A 100 g battery pack, 37.4 mm wide, 18.8 thick and 70 high, lies in the rear half of an instrument case and must stay there in any position and through knocks of 10 g. Seen from the front, with x from the case's middle and heights from its lower edge, the pack is centred at x = −8. Its front is padded by foam 24 by 60 mm, squeezed to 0.7 mm. At the left, the case wall's inner face is at x = −30, and a lip reaches in to x = −28.5, with a gap of 1.5 mm between it and the plane of the foam's front. At the right, two M3 standoffs end in that plane at x = 14.2, heights 27 and 57; each wears a guide sleeve 7 mm across that touches the pack's side. The pack must come out for service. Need: 2,000 a year.

The pack needs a firm face across its front, held at two sides. The lip at the left can hold one edge without screws, so a flat plate is enough: its left edge slips behind the lip, and two screws hold the right.

I cut it by laser from 1.5 mm 5052-H32, which fills the gap behind the lip. The left edge stops 0.2 mm short of the wall and lies 1.3 mm under the lip. During fitting the plate goes in a little to the right and then slides left, and its 3.4 mm holes leave the M3 screws some play.

The plate is 48.5 mm wide and 39 high, 4.5 mm beyond each screw's centre, with 2 mm corner radii that spare the leads. A 10 g knock pushes with about 10 N. Over the 43 mm span that bends it by 10 × 43³ / (48 × 70,000 × 11) = 0.02 mm, so the foam keeps its squeeze.

The model, in build123d:

```python
"""Battery strap. Its left edge hooks behind the lip on the case's wall; the right one is screwed to the standoffs. Drawn flat: y is the height in the case, and z points to the front."""

from build123d import *

CASE_W = 64
WALL = 2
PACK_X = -8
PACK_W = 37.4
GUIDE_D = 7
POST_ROWS = (27, 57)
STRAP_T, STRAP_EDGE, STRAP_HOLE, STRAP_PLAY = 1.5, 4.5, 3.4, 0.2
POST_X = PACK_X + (PACK_W + GUIDE_D) / 2
POSTS = [(POST_X, h) for h in POST_ROWS]

left = WALL + STRAP_PLAY - CASE_W / 2
with BuildPart() as strap:
    with BuildSketch():
        with Locations((left, POST_ROWS[0] - STRAP_EDGE)):
            RectangleRounded(POST_X + STRAP_EDGE - left, POST_ROWS[1] - POST_ROWS[0] + 2 * STRAP_EDGE, 2, align=Align.MIN)
        with Locations(*POSTS):
            Circle(STRAP_HOLE / 2, mode=Mode.SUBTRACT)
    extrude(amount=STRAP_T)

result = strap.part
```
